Loose motor leads hang above the driven end of a small robot's track and must not fall into the sprocket. Design the cover that keeps them out. Positions are x/z in mm from the sprocket's axis, x rearward and z up; y runs outward from the outer face of the track's side wall.

- The side wall takes a 2 mm tapping screw at -2.7/7.8.
- The gear housing's face is at y -56.4 and takes a 2 mm tapping screw at -1.3/20.3. Both screws are driven from outside.
- The track turns within a radius of 17 mm and comes in from the front with its outside at z 19.8 where x is -10. It lies between y -44.2 and -4.2, with 0.75 mm of play to either side.
- A motor with taped leads fills a radius of 14 mm round 31.5/26.5.
- Nothing may stand out more than 5 mm from the side wall.
- It carries only the leads, in dry rooms.
- 100 a year are needed.

The cover has to bridge 56.4 mm between side wall and housing, through the gap between track and motor. A thin roof does this: 1.6 mm thick, flat over the incoming track, then bent down twice round the sprocket. It clears the track by about 3 mm.

At the outer end the roof grows from an open frame 4 mm thick, screwed to the side wall. At the inner end a tab under the roof takes the second screw. With a fixing at each end, the roof can't tip onto the track.

I print it in PETG, standing on the frame. The roof then rises as an upright wall, and the tab swells out of it at 45°, so neither needs support. The outer screw's head sinks 1.6 mm into the frame. Each screw seat prints as a ceiling, so two small steps, one layer each, let the plastic bridge from wall to wall.

The part in build123d (millimetres):

```python
"""Right guard."""

import math
from functools import cache
from build123d import *

OUT = (0, 1, 0)
BASE = (Align.CENTER, Align.CENTER, Align.MIN)
CLEAR = 2.4
LAYER = 0.2
BOSS_R = 2.6
HULL_OUT = 33
PLATE = 3.2
BAY = 42  # between side plate and skirt: 1 each side of the track, which its horns keep within 0.75
SKIRT_IN = HULL_OUT + PLATE + BAY
SKIRT_OUT = SKIRT_IN + PLATE
MOTOR_Y = 25
GUARD_T, GUARD_ROOF, GUARD_TAB_T, GUARD_TAB_SEAT, GUARD_SINK_D = 4, 1.6, 3.4, 2.4, 4.6
GUARD_TOP = [(77.4, 63.2), (88, 63.2), (104.5, 54), (111.1, 38.1)]
GUARD_SCREW, GUARD_TAB_SCREW, GUARD_SINK = (84.8, 46.3), (86.2, 58.8), 1.6
GUARD_WALL_END = 44
GUARD_EYE_R = 4.7


def side_plane(y):
    """The plane of the side view at y: its coordinates are x and z."""
    return Plane.XZ.offset(-y)


def rounded(corners):
    """An outline through (x, y) or (x, y, corner radius)."""
    with BuildSketch() as outline:
        Polygon(*[corner[:2] for corner in corners], align=None)
        for x, y, radius in (corner for corner in corners if len(corner) == 3):
            fillet(outline.vertices().sort_by_distance((x, y, 0))[0], radius)
    return outline.sketch


def bridged_seat(plane, diameter):
    """Two steps of one layer under a screw seat that is printed as a ceiling, so that its beads bridge from wall to wall"""
    with BuildPart() as steps:
        with BuildSketch(plane):
            Circle(diameter / 2)
            Rectangle(diameter, CLEAR, mode=Mode.INTERSECT)
        extrude(amount=-LAYER)
        with BuildSketch(plane):
            Rectangle(CLEAR, CLEAR)
        extrude(amount=-2 * LAYER)
    return steps.part


def rods(places, diameter, y0, y1, lead_in=0):
    """Cylinders along y, as bosses or holes; a lead-in widens the end at y0."""
    way = math.copysign(1, y1 - y0)
    with BuildPart() as cylinders:
        with Locations(*[Plane((x, y0, z), z_dir=(0, way, 0)) for x, z in places]):
            Cylinder(diameter / 2, abs(y1 - y0), align=BASE)
            if lead_in:
                Cone(diameter / 2 + lead_in, diameter / 2, lead_in, align=BASE)
    return cylinders.part


@cache
def make_right_guard():
    """A roof over the sprocket, with an open frame on the skirt, which is the track's side wall, and a tab on the gear housing.

    y = 0 on the skirt's outer face; the sprocket's axis is at x 87.5, z 38.5.
    """
    front, ridge, eave, tip = GUARD_TOP
    inner = MOTOR_Y - SKIRT_OUT
    wall_end = (eave[0] + (tip[0] - eave[0]) * (eave[1] - GUARD_WALL_END) / (eave[1] - tip[1]), GUARD_WALL_END)
    under = front[1] - GUARD_ROOF
    ceiling = [(wall_end[0] - 1.7, wall_end[1]), (eave[0] - 1.3, eave[1] - 1.1), (ridge[0] - 0.4, under)]
    outline = rounded([(*front, 0.8), (81.4, 42.2, 4.3), (*tip, 0.8), eave, ridge])
    with BuildPart() as guard:
        with BuildSketch(side_plane(0)):
            add(outline)
            with Locations(GUARD_SCREW):
                Circle(GUARD_EYE_R)
            add(rounded([(82.8, under), (88, 47.6, 5), *ceiling]), mode=Mode.SUBTRACT)
        extrude(amount=GUARD_T, dir=OUT)
        with BuildSketch(side_plane(inner)):
            add(outline)
            Polygon((front[0], under), (front[0], tip[1]), tip, (tip[0], GUARD_WALL_END), *ceiling, align=None, mode=Mode.SUBTRACT)
        extrude(amount=-inner, dir=OUT)
        with BuildSketch(Plane.YZ.offset(GUARD_TAB_SCREW[0])):  # tab under the roof
            foot = GUARD_TAB_SCREW[1] - BOSS_R - 0.4
            Polygon((inner, foot), (inner + GUARD_TAB_T, foot), (inner + GUARD_TAB_T + under - foot, under), (inner, under), align=None)
        extrude(amount=GUARD_SINK_D / 2 + 1.4, both=True)
        for (x, z), seat, back, mouth in ((GUARD_SCREW, GUARD_T - GUARD_SINK, 0, GUARD_T), (GUARD_TAB_SCREW, inner + GUARD_TAB_SEAT, inner, inner + 12)):
            add(rods([(x, z)], CLEAR, seat, back), mode=Mode.SUBTRACT)
            add(rods([(x, z)], GUARD_SINK_D, seat, mouth), mode=Mode.SUBTRACT)
            add(bridged_seat(Plane((x, seat, z), x_dir=(1, 0, 0), z_dir=OUT), GUARD_SINK_D), mode=Mode.SUBTRACT)
    return guard.part


result = make_right_guard()
```
